- One half of a delivery robot's cargo door; 300 a year.
- Datum: floor level under the robot's middle; x to its left, y to its rear, z up.
- The leaf follows the body's skin, supplied as a surface. On the centre line this runs through (y, z) −263, 607; −224, 761; −185, 885; −173, 923.
- The door frame and a light guide fill the first 5.1 mm under the skin. The leaf slides behind them, turning 55 degrees about an upright axis at x 20, y −55.
- Opening, left half: (x, z) 0, 899; 128, 893; 141, 760; 137, 608; 0, 603, with rounded corners.
- A shelf lies below, its top at z 598.
- The right leaf's edge stands at x −0.7. From z 700 to 800 it juts out to x 15.3, with slants 16 high above and below.
- Foot, head and a side rib are bonded to the leaf's inside, and are cut to suit.
- Up to 50 N at the free edge. Guests see and touch it.

A curved panel that guests touch, at 300 a year, suits formed sheet: 3 mm ABS, routed to outline and painted white. The foot, head and rib stiffen it from behind.

The outer face lies 7.5 mm under the skin. That leaves 2.4 mm to the light guide while the leaf slides past.

The free edge repeats the right leaf's step as a notch, with 8 mm corners and a gap of 1.4 mm, or 1.0 mm square across the slants, so the paint does not rub.

The other edges hide behind the frame. At mid height the leaf is about 9 mm wider than the opening, and at the top 13 mm higher. At the bottom it can only reach z 599.5, because the shelf needs 1.5 mm of clearance. The lower outer corner is cut back on a slant.

A shallow upright groove, 0.8 deep, is milled with a 3 mm ball cutter. It leaves 2.2 mm of wall.

CAD program (build123d, mm):

```python
"""Left leaf."""

import functools
import math
from bisect import bisect
from itertools import accumulate
from build123d import *

TOP_Z, TOP_RISE = 989, 0.2
BODY = ((240, 261, -301, 301, 2.75, 0), (410, 255, -293, 293, 2.75, 0), (610, 240, -263, 274, 2.8, 0.01), (770, 222, -224, 252, 2.9, 0.04),
        (900, 205, -185, 231, 3, 0.08), (942, 197, -173, 219, 3, 0.11), (969, 183, -161, 194, 3, 0.145), (983, 165, -148, 142, 3, 0.178),
        (TOP_Z, 144, -131, 68, 3, TOP_RISE), (TOP_Z, 110, -105, 35, 3, TOP_RISE))
BASE = ((20, 246, -284, 284, 2.8, 0), (130, 254, -293, 293, 2.8, 0), (240, 258, -298, 298, 2.75, 0))
WALL = 3
LEAF_INSET, LEAF_Z, LEAF_TOP, LEAF_GAP, JOG, JOG_Z = 7.5, 599.5, 912, 1.4, 16, (684, 700, 800, 816)
LEAF_EDGE = ((118, LEAF_Z, 8), (146, 640, 120), (150, 760, 900), (136, 885, 60), (104, LEAF_TOP, 20))
LEAF_GROOVE = ((76, 659), (88, 669), (88, 711), (88, 753), (88, 795), (88, 836), (77, 845))
GROOVE_D, GROOVE_DEPTH = 3, 0.8
FRONT = Plane.XZ
REACH = 420


@functools.cache
def runs(rows):
    return [0, *accumulate(math.hypot(b[0] - a[0], (2 * (b[1] - a[1]) - b[2] + a[2] + b[3] - a[3]) / 4) for a, b in zip(rows, rows[1:]))]


def row(rows, run):
    """The row that lies this far up the flank, on smooth curves through the given ones."""
    at = runs(rows)
    k = min(max(bisect(at, run) - 1, 0), len(rows) - 2)

    def slope(i, c):
        a, b = max(i - 1, 0), min(i, len(rows) - 2)
        g, h = at[a + 1] - at[a], at[b + 1] - at[b]
        p, q = (rows[a + 1][c] - rows[a][c]) / g, (rows[b + 1][c] - rows[b][c]) / h
        return (p * h + q * g) / (g + h) if p * q > 0 else 0

    h = at[k + 1] - at[k]
    t = (run - at[k]) / h
    return [(1 + 2 * t) * (1 - t) ** 2 * rows[k][c] + t * (1 - t) ** 2 * h * slope(k, c) + t * t * (3 - 2 * t) * rows[k + 1][c] + t * t * (t - 1) * h * slope(k + 1, c) for c in range(6)]


def skin_point(rows, run, turn, inset=0.0):
    """A point on or under the skin; turn is 0 at the front and 90 on the left side."""
    if inset:
        return skin_point(rows, run, turn) - skin_normal(rows, run, turn) * inset
    z, half, front, rear, full, rise = row(rows, run)
    s, c = math.sin(math.radians(turn)), math.cos(math.radians(turn))
    r = (abs(s) ** full + abs(c) ** full) ** (-1 / full)
    y = (front + rear) / 2 - (rear - front) / 2 * r * c
    return Vector(half * r * s, y, z + rise * y)


def skin_normal(rows, run, turn):
    return (skin_point(rows, run, turn + 2) - skin_point(rows, run, turn - 2)).cross(skin_point(rows, run + 4, turn) - skin_point(rows, run - 4, turn)).normalized()


def solve(function, value, low, high):
    """Where a rising function takes this value."""
    for _ in range(22):
        low, high = ((low + high) / 2, high) if function((low + high) / 2) < value else (low, (low + high) / 2)
    return low


def on_skin(rows, z, turn, inset=0.0):
    """The tangent plane at this height and turn: its x runs level round the robot, its z points out."""
    run = solve(lambda r: skin_point(rows, r, turn, inset).Z, z, -10, runs(rows)[-1] - 60 * (rows is BODY))
    normal = skin_normal(rows, run, turn)
    return Plane(skin_point(rows, run, turn, inset), x_dir=Vector(0, 0, 1).cross(normal), z_dir=normal)


@functools.cache
def on_front(rows, x, z, inset=0.0):
    """The same, at a place on the front."""
    return on_skin(rows, z, solve(lambda turn: on_skin(rows, z, turn, inset).origin.X, x, -80, 80) if x else 0, inset)


def hoop(points):
    return Wire([Edge.make_spline(points, periodic=True, parameters=list(range(len(points) + 1)))])


@functools.cache
def skin(rows, inset=0.0):
    """The solid that lies this far inside the skin."""
    end = runs(rows)[-1]
    steps = [(end - 4) * k / 47 for k in range(48)] if rows is BODY else [end * k / 4 for k in range(5)]
    hoops = []
    for run in steps:
        points = [skin_point(rows, run, turn, inset) for turn in range(180, 540, 10)]
        level = run == 0 or rows is BASE
        hoops.append(hoop([Vector(p.X, p.Y, row(rows, run)[0]) for p in points] if level else points))
    return Solid.make_loft(hoops)


@functools.cache
def layer(rows, inset, wall):
    """A sheet of even thickness that follows the skin."""
    outer, inner = (skin(rows, depth).faces().sort_by(Axis.Z) for depth in (inset, inset + wall))
    rims = (0,) if rows is BODY else (0, 2)
    faces = [[Face(a.outer_wire(), [b.outer_wire()])] if k in rims else [a, b] for k, (a, b) in enumerate(zip(outer, inner))]
    sheet = Solid(Shell([face for pair in faces for face in pair]))
    return sheet if sheet.volume > 0 else Solid(sheet.wrapped.Complemented())


def rounded_path(points, radii, closed):
    """Lines through the points, with an arc at each corner that has a radius."""
    ends, edges = [], []
    for k, (tip, radius) in enumerate(zip(points, radii)):
        a, b = (tip - points[k - 1]).normalized(), (points[(k + 1) % len(points)] - tip).normalized()
        half = math.atan2(a.cross(b).length, a.dot(b)) / 2
        leg = radius * math.tan(half) if radius else 0
        ends.append((tip - a * leg, tip + (b - a).normalized() * radius * (1 / math.cos(half) - 1) if leg > 1e-3 else None, tip + b * leg))
    for k, (start, middle, end) in enumerate(ends):
        edges += [Edge.make_three_point_arc(start, middle, end)] if middle is not None else []
        following = ends[(k + 1) % len(ends)][0]
        if (closed or k < len(ends) - 1) and (following - end).length > 1e-6:
            assert (following - end).dot(points[(k + 1) % len(points)] - points[k]) > 0, f"the radii at {points[k]} overlap"
            edges.append(Edge.make_line(end, following))
    return Wire(edges)


def outline(corners, grow=0.0):
    """A face through corners (u, v, radius), with its edges moved out by grow."""
    points, tips, radii = [Vector(c[0], c[1]) for c in corners], [], []
    way = math.copysign(1, sum(a.cross(b).Z for a, b in zip(points, points[1:] + points[:1])))
    for k, corner in enumerate(corners):
        a, b = (points[k] - points[k - 1]).normalized(), (points[(k + 1) % len(points)] - points[k]).normalized()
        tips.append(points[k] + Vector(a.Y + b.Y, -a.X - b.X) * (way * grow / (1 + a.dot(b))))
        radii.append(max(corner[2] + grow * way * math.copysign(1, a.cross(b).Z), 0) if corner[2] else 0)
    face = Face(rounded_path(tips, radii, True))
    return face if face.normal_at().Z > 0 else -face


def prism(plane, face, start=0.0, end=REACH):
    return Solid.extrude(plane.offset(start) * face, plane.z_dir * (end - start))


def leaf_outline(side):
    """side 1 is the left leaf, which has the notch of the jog; -1 the right one, with the tongue."""
    seam = [(x + side * LEAF_GAP / 2, z, r) for x, z, r in ((0, LEAF_TOP, 0), (0, JOG_Z[3], 8), (JOG, JOG_Z[2], 8), (JOG, JOG_Z[1], 8), (0, JOG_Z[0], 8), (0, LEAF_Z, 0))]
    return outline((*seam, *((side * x, z, r) for x, z, r in LEAF_EDGE)))


def leaf_grooves(side):
    """The centre lines of the ball-ended grooves in a leaf."""
    lines = [[(side * x, z) for x, z in LEAF_GROOVE]]
    if side < 0:
        lines.append([(-4, JOG_Z[0] + 4), (-JOG, JOG_Z[1]), (-JOG, sum(JOG_Z) / 4), (-JOG, JOG_Z[2]), (-4, JOG_Z[3] - 4)])
    paths = []
    for line in lines:
        points = [on_front(BODY, x, z, LEAF_INSET + GROOVE_DEPTH - GROOVE_D / 2).origin for x, z in line]
        out = [tip + (tip - near).normalized() * 3 + Vector(0, -3, 0) for tip, near in ((points[0], points[1]), (points[-1], points[-2]))]
        paths.append(rounded_path([out[0], *points, out[1]], [0, *[1.5 * GROOVE_D] * len(points), 0], False))
    return paths


def groove(path):
    return Solid.sweep(Face(Wire.make_circle(GROOVE_D / 2, Plane(path @ 0, z_dir=path % 0))), path)


side = 1

with BuildPart() as part:
    add(layer(BODY, LEAF_INSET, WALL))
    add(prism(FRONT, leaf_outline(side)), mode=Mode.INTERSECT)
    add([groove(path) for path in leaf_grooves(side)], mode=Mode.SUBTRACT)

result = part.part
```
